This arm carries one rotor of a folding quadcopter and swings 116° by hand. Millimetres from the hinge axis; x runs along the arm, z 0 is the underside of the hinge end.
- Motor base Ø16.4 sits at (69, -4), z 4.3: three M1.6 screws on Ø10, wires 6 inboard of its centre. 1.2 N up, 10 N mm.
- Hinge: a Ø5 post from above, with its shim at z 6.4. From below come a Ø8.6 washer, pressed up at z 4.5 with 27 to 44 N, and a Ø8.8 cap skirt with its flange at z 0.5.
- The washer's two opposite teeth are 1.1 high, 4° wide at the tip, with 30° flanks. They must still press 5° past both stops.
- Hull stops meet the flanks at y -8.3 (open) and y 0.3 (folded).
- Carry three Ø0.7 and two Ø0.5 wires, unseen from above; they leave beside the hinge.
- Lamp 3.5 x 2.8 at the outer end.
- Mark it as a clockwise rotor's arm.
- 100,000 a year; must survive knocks.

Knocks decide the material: PC-ABS, injection moulded. The arm is a channel with 1.2 mm walls, open below, so the core can draw and the wires are simply laid in before a strip is screwed over the beam.

The beam is 8.6 wide and 11.2 high, and steps down to 6.4 at the hinge. Just beyond the wire notch a gust gives 1.2 × 63 = 76 N mm, about 4 MPa in the channel, so stiffness and knocks govern, not flight. A spine inside the root backs the wall that meets the folded stop, and a gusset strengthens the wall over the notch.

The eye's 8.9 mm bore takes the washer and the cap's skirt. Its floor is 1.9 thick, which leaves 0.8 under the cam valleys. Those are cut 5° beyond each stop, so the teeth rest on their flanks and push the arm home.

The motor sits 2.5 deep in a round pod. A low bumper ahead of it holds the lamp's window, and a notch in the pod's rim marks the clockwise rotor.

The part in build123d (millimetres):

```python
"""Rear right arm."""

import math
from functools import cache
from types import SimpleNamespace
from build123d import *

WALL, DRAFT, GAP = 1.2, 1.0, 0.15
PILOT = 1.3
BOSS_D = 3.6
ROOT_H, BEAM_LOW, EYE_D, EDGE = 6.4, -3.4, 11.4, 0.5
FRONT = SimpleNamespace(hinge=(24, -29.7, 32.9), lean=0, heading=-27, fold=114, length=73.5, offset=3.4, width=10.4, top=8.4, rim=7.6, step=19.2, stops=(-0.06, -0.06), flipped=False)
REAR = SimpleNamespace(hinge=(26, 26.2, 11.5), lean=1.7, heading=30.5, fold=116, length=69, offset=4, width=8.6, top=7.8, rim=6.8, step=16, stops=(0.14, 0.28), flipped=True)
FRONT.spine, FRONT.gusset = [(2, -3.6), (6.6, -3.8), (6.6, -7.7), (8.4, -7.7), (8.4, -3.9), (24, -4.6), (24, -2.6), (2, -1.6)], [(4, -2.2), (15, -2.8), (15, 1.1), (8, 1.1), (4, 2.6)]
REAR.spine, REAR.gusset = [(2, -2.6), (21, -2.2), (21, -0.3), (10, -0.3), (2, 2)], [(1, -2), (7, -2), (14, -6), (14, -7.5), (7, -7.5), (1, -4.9)]
STEP_SLANT, KNEE_X, POD_R, BUMPER_X, BUMPER_DROP = 19, 6.5, 9.8, 12.9, 3.7
POD_NOTCH = (-11, 1.0, 0.8)  # angle from the arm's line, width, depth
LAMP_WINDOW = (5.4, 2.6)
LAMP_DROP = 2.8
STRIP_T, STRIP_START, STRIP_SEAT, WIRE_NOTCH = 1.2, 8.5, -1.6, 2.6
LEG_SCREW, LEG_PROP = (6.8, 73), -3.4  # from the motor's axis: radius and angle, and x
SHIM_T = 0.3
POST_D = 5.0
EYE_BORE = 8.9
EYE_FLOOR = 2.2
EYE_TOP = 6.1
EYE_RING = 11.6
TEETH, TOOTH_H, TOOTH_TIP, RAMP = (90, 270), 1.1, 4, 30  # a flank rises TOOTH_H in RAMP degrees of turn: a slope of 30 degrees at its middle
LEAD = 5  # the valleys lie so many degrees past each stop, so the teeth stay on the flanks, press the arm on its stop, and bring it back from 25 degrees
MOTOR_SUNK = 2.5
BASE_D = 16.4
MOTOR_SCREWS = [(5 * math.cos(math.radians(a)), 5 * math.sin(math.radians(a))) for a in (0, 120, 240)]  # M1.6
WIRE_HOLE_X = -6.0
ARM_SOCKET_X, ARM_SOCKET_PITCH, FRONT.socket, REAR.socket = 11.7, 1.2, -22, 15  # Molex Pico-EZmate, five ways


def belt(circles):
    """A closed line, counter-clockwise, round circles (x, y, radius); a negative radius is a hollow."""
    spans, edges = [], []
    for (x0, y0, r0), (x1, y1, r1) in zip(circles, circles[1:] + circles[:1]):
        way = math.atan2(y1 - y0, x1 - x0) - math.acos(max(-1, min(1, (r0 - r1) / math.hypot(x1 - x0, y1 - y0))))
        out = Vector(math.cos(way), math.sin(way))
        spans.append((Vector(x0, y0) + out * r0, Vector(x1, y1) + out * r1, Vector(-out.Y, out.X)))
    for (_, arrive, heading), (leave, end, _) in zip(spans[-1:] + spans, spans):
        if (leave - arrive).length > 1e-6:
            edges.append(Edge.make_tangent_arc(arrive, heading, leave))
        edges.append(Edge.make_line(leave, end))
    return Wire(edges)


def outline(corners, inset=0.0):
    """A polygon through corners (x, y) or (x, y, radius), moved inward by inset."""
    if sum(a[0] * b[1] - b[0] * a[1] for a, b in zip(corners, corners[1:] + corners[:1])) < 0:
        corners = corners[::-1]
    circles = []
    for before, here, after in zip(corners[-1:] + corners, corners, corners[1:] + corners[:1]):
        a, b = (Vector(here[:2]) - Vector(before[:2])).normalized(), (Vector(after[:2]) - Vector(here[:2])).normalized()
        radius = math.copysign(here[2], a.cross(b).Z) if len(here) > 2 else 0
        radius = radius and math.copysign(max(abs(radius) - inset * math.copysign(1, radius), 0.2), radius)
        centre = Vector(here[:2]) + Vector(-a.Y - b.Y, a.X + b.X) * ((inset + radius) / (1 + a.dot(b)))
        circles.append((centre.X, centre.Y, radius))
    return belt(circles)


def oblong(x, y, width, length, radius=0):
    return [(x + i * width / 2, y + j * length / 2, radius) for i, j in ((1, -1), (1, 1), (-1, 1), (-1, -1))]


def rise(height, degrees):
    return abs(height) * math.tan(math.radians(degrees))


def skin(sections, plane=Plane.XY, ruled=True):
    """A solid through (height, closed line) pairs."""
    return Solid.make_loft([line.moved(plane.location * Pos(0, 0, z)) for z, line in sections], ruled)


def prism(corners, z0, z1, draft=DRAFT, inset=0.0, plane=Plane.XY):
    """An outline drawn from z0 to z1, narrowing toward z1 by the draft."""
    if not draft:
        return Solid.extrude(Face(outline(corners, inset)).moved(plane.location * Pos(0, 0, z0)), plane.z_dir * (z1 - z0))
    return skin([(z0, outline(corners, inset)), (z1, outline(corners, inset + rise(z1 - z0, draft)))], plane)


def along(corners, y0, y1, draft=0):
    """A front profile (x, z) drawn from y0 to y1."""
    return prism(corners, -y0, -y1, draft, plane=Plane.XZ)


def peg(x, y, d, z0, z1, draft=0.5, plane=Plane.XY):
    """A round boss or core pin that has the diameter d at its tip z1."""
    at = Plane(plane.from_local_coords((x, y, z0)), plane.x_dir, plane.z_dir * math.copysign(1, z1 - z0))
    return Solid.make_cone(d / 2 + rise(z1 - z0, draft), d / 2, abs(z1 - z0), at) if draft else Solid.make_cylinder(d / 2, abs(z1 - z0), at)


def block(x0, x1, y0, y1, z0, z1):
    return Solid.make_box(x1 - x0, y1 - y0, z1 - z0, Plane((x0, y0, z0)))


def seat_place(arm):
    """The hinge's seat, seen from the arm: under a front eye, over a rear eye."""
    return Pos(0, 0, ROOT_H + SHIM_T) * Rot(180, 0, 0) if arm.flipped else Pos(0, 0, -SHIM_T)


def pod_circles(arm, bumper):
    """The outline from the beam round the motor pod and back."""
    x, y, half, blend = arm.length, -arm.offset, arm.width / 2, 3
    back = x - math.sqrt((POD_R + blend + 0.002) ** 2 - (half + blend) ** 2)
    pod = [(x, y, POD_R)]
    nose = [(x + BUMPER_X - 4, y - 3.2, 4), (x + BUMPER_X - 4, y + 3.2, 4), *pod] if bumper else []
    return [(back, y - half - blend, -blend), *pod, *nose, (back, y + half + blend, -blend)]


def arm_body(arm, z0, z1, inset=0.0, bumper=True):
    outer, inner = -arm.offset - arm.width / 2, arm.width / 2 - arm.offset
    circles = [(0, 0, EYE_D / 2 + 0.05), (KNEE_X + 1.2, outer + 6, 6), *pod_circles(arm, bumper), (9.5, inner + 5, -5)]
    return skin([(z, belt([(x, y, r - inset - (z - BEAM_LOW) * rise(1, DRAFT)) for x, y, r in circles])) for z in (z0, z1)])


def arm_step(arm, start, run, z0, z1, far):
    """Cuts the beam down to the root's height: a ramp from z0 to z1 that lies aslant across the arm."""
    ramp = along([(-30, z0), (0, z0), (run, z1), (run, far), (-30, far)], -25, 25)
    return ramp.moved(Pos(start, -arm.offset - arm.width / 2) * Rot(0, 0, -STEP_SLANT))


def under_root(arm):
    return arm_step(arm, arm.step - 0.3, 3.4, 0, BEAM_LOW - 0.3, -30)


def strip_screws(arm):
    return [(x, -arm.offset) for x in (arm.step + STRIP_START + 5, arm.length - 19)]


def leg_screws(arm):
    """On both sides of a front leg, from the beam's middle line; x points away from the motor."""
    return [] if arm.flipped else [Pos(arm.length, 0) * Rot(0, 0, way * LEG_SCREW[1]) * Pos(LEG_SCREW[0], 0) for way in (1, -1)]


def lamp_place(arm):
    """In the bumper's face, with z pointing outward."""
    z = arm.rim - BUMPER_DROP - LAMP_DROP
    return Plane((arm.length + BUMPER_X - rise(z - BEAM_LOW, DRAFT), -arm.offset, z), (0, 1, 0), (1, 0, rise(1, DRAFT))).location


def tooth():
    """A tooth of the cam, hanging from z = 0: its flanks are helical, so that they lie flat on the valley's."""
    fan = lambda half: outline([tuple(Vector(r, 0).rotate(Axis.Z, way * half))[:2] for r, way in ((1, -1), (7, -1), (7, 1), (1, 1))])
    return skin([(TOOTH_H * (share - 1), fan(TOOTH_TIP / 2 + RAMP * share)) for share in (0, 0.6, 1.2)], ruled=False)


def flange_room(arm):
    """Room for the cap's flange: the eye's end is cut back to clear it."""
    return peg(0, 0, EYE_RING, 9, EYE_TOP, 10).moved(seat_place(arm))


def arm_room(arm, wall=WALL):
    """The channel that the wires lie in."""
    x, y, seat = arm.length, -arm.offset, arm.rim - MOTOR_SUNK
    with BuildPart() as room:
        add(arm_body(arm, BEAM_LOW - 1, arm.top - wall, wall))
        add(arm_step(arm, arm.step - 1.8 + wall / 2, 2, ROOT_H - wall, arm.top - wall + 0.2, 20), mode=Mode.SUBTRACT)
        add(block(x + 3, x + 20, y - 12, y + 12, arm.rim - BUMPER_DROP - wall, 12).cut(peg(x, y, 14, -5, 13, 0)), mode=Mode.SUBTRACT)
        add(peg(x, y, BASE_D + 0.2 + 2 * wall, 12, seat - wall, 1), mode=Mode.SUBTRACT)
        add([peg(x, y, 2 * POD_R + wall, 12, arm.rim - wall, 45), peg(0, 0, EYE_RING + 1.5 * wall - 0.6, 9, -6)], mode=Mode.SUBTRACT)
    return room.part


def wire_way(arm):
    """The notch that the wires leave by, on the side of the eye that the body covers."""
    plan = [(6, -2), (6, -10), (-2.5, -10), (-2.5, -2)] if arm.flipped else [(2, -2), (9.6, -2), (9, 2), (5, 8), (2, 8)]
    return prism(plan, -1, WIRE_NOTCH, 1).cut(peg(0, 0, EYE_RING - 0.3, 9, -6))


@cache
def arm_shape(front):
    """The arm that folds counter-clockwise: front left, or rear right."""
    arm = FRONT if front else REAR
    x, y, seat, bumper = arm.length, -arm.offset, arm.rim - MOTOR_SUNK, arm.rim - BUMPER_DROP
    with BuildPart() as part:
        add(arm_body(arm, BEAM_LOW, bumper))
        add(arm_body(arm, bumper, arm.top, bumper=False))
        fillet(part.faces().sort_by(Axis.Z)[-1].edges(), EDGE)
        add([arm_step(arm, arm.step - 1.8, 2, ROOT_H, arm.top + 0.2, 20), under_root(arm)], mode=Mode.SUBTRACT)
        add(peg(x, y, 2 * POD_R - 0.1, arm.top + 0.5, arm.rim, 45), mode=Mode.SUBTRACT)
        add(peg(x, y, BASE_D + 0.2, arm.top, seat, 1), mode=Mode.SUBTRACT)
        add([arm_room(arm), wire_way(arm)], mode=Mode.SUBTRACT)
        # a spine in the root, which backs the wall at the stop, and a gusset over the wires' notch
        add(prism(arm.spine, arm.top - 0.5, 0, 0.5).cut(arm_step(arm, arm.step - 1.5, 2, ROOT_H - 0.5, arm.top, 20)))
        add(prism(arm.gusset, ROOT_H - 0.5, WIRE_NOTCH, 0.5))
        # ribs and bosses for the strip, holes of the motor
        add([peg(x + BUMPER_X - 2.5, y + way * 4.9, 1.6, bumper - 0.5, BEAM_LOW + STRIP_T) for way in (1, -1)])
        props = [(x + LEG_PROP, y)] if front else [(x, y + way * (POD_R - 1.6)) for way in (1, -1)]
        add([peg(*at, 1.6, seat - 0.5, BEAM_LOW + STRIP_T) for at in props])
        for at in leg_screws(arm):
            boss = belt([(0, 0, BOSS_D / 2 + 0.05), (1.6, -0.95, 0.9), (1.6, 0.95, 0.9)])
            add(Solid.extrude_taper(Face(boss), (0, 0, BEAM_LOW + STRIP_T - seat + 0.5), 0.5).moved(Pos(0, y, seat - 0.5) * at))
            add(peg(0, 0, PILOT - 0.05, BEAM_LOW, seat - WALL - 0.6).moved(Pos(0, y) * at), mode=Mode.SUBTRACT)
        for at in strip_screws(arm):
            add(peg(*at, BOSS_D - 0.3, arm.top - 0.5, STRIP_SEAT + STRIP_T))
            add(peg(*at, PILOT - 0.05, STRIP_SEAT, arm.top - WALL - 0.2), mode=Mode.SUBTRACT)
        with BuildSketch(Plane((x, y, seat))):
            Circle(2.4)
            with Locations(*MOTOR_SCREWS):
                Circle(0.95)
            with Locations((WIRE_HOLE_X, 0)):
                SlotOverall(4.4, 2.6, rotation=90)
        extrude(amount=-WALL, mode=Mode.SUBTRACT)
        add(prism(oblong(0, 0, *LAMP_WINDOW, 0.5), 0.5, -WALL - 0.1, 0).moved(lamp_place(arm)), mode=Mode.SUBTRACT)
        # the eye, with the cam's valleys in its floor
        add([peg(0, 0, EYE_BORE, 9, EYE_FLOOR).moved(seat_place(arm)), peg(0, 0, POST_D + GAP, -1, EYE_FLOOR + 1, 0).moved(seat_place(arm)), flange_room(arm)], mode=Mode.SUBTRACT)
        valley = tooth() & peg(0, 0, EYE_BORE - 0.05, -2, 2, 0)
        for turn in (LEAD, -arm.fold - LEAD):
            add([valley.moved(Rot(0, 0, angle + turn) * seat_place(arm) * Pos(0, 0, EYE_FLOOR)) for angle in TEETH], mode=Mode.SUBTRACT)
    return part.part


arm = REAR

angle, width, depth = POD_NOTCH
with BuildPart() as part:
    add(arm_shape(arm is FRONT))
    with BuildSketch(Pos(arm.length, -arm.offset, arm.rim - depth) * Rot(0, 0, angle)), Locations((POD_R - 0.5, 0)):
        Rectangle(3, width)
    extrude(amount=2, mode=Mode.SUBTRACT)

result = part.part
```
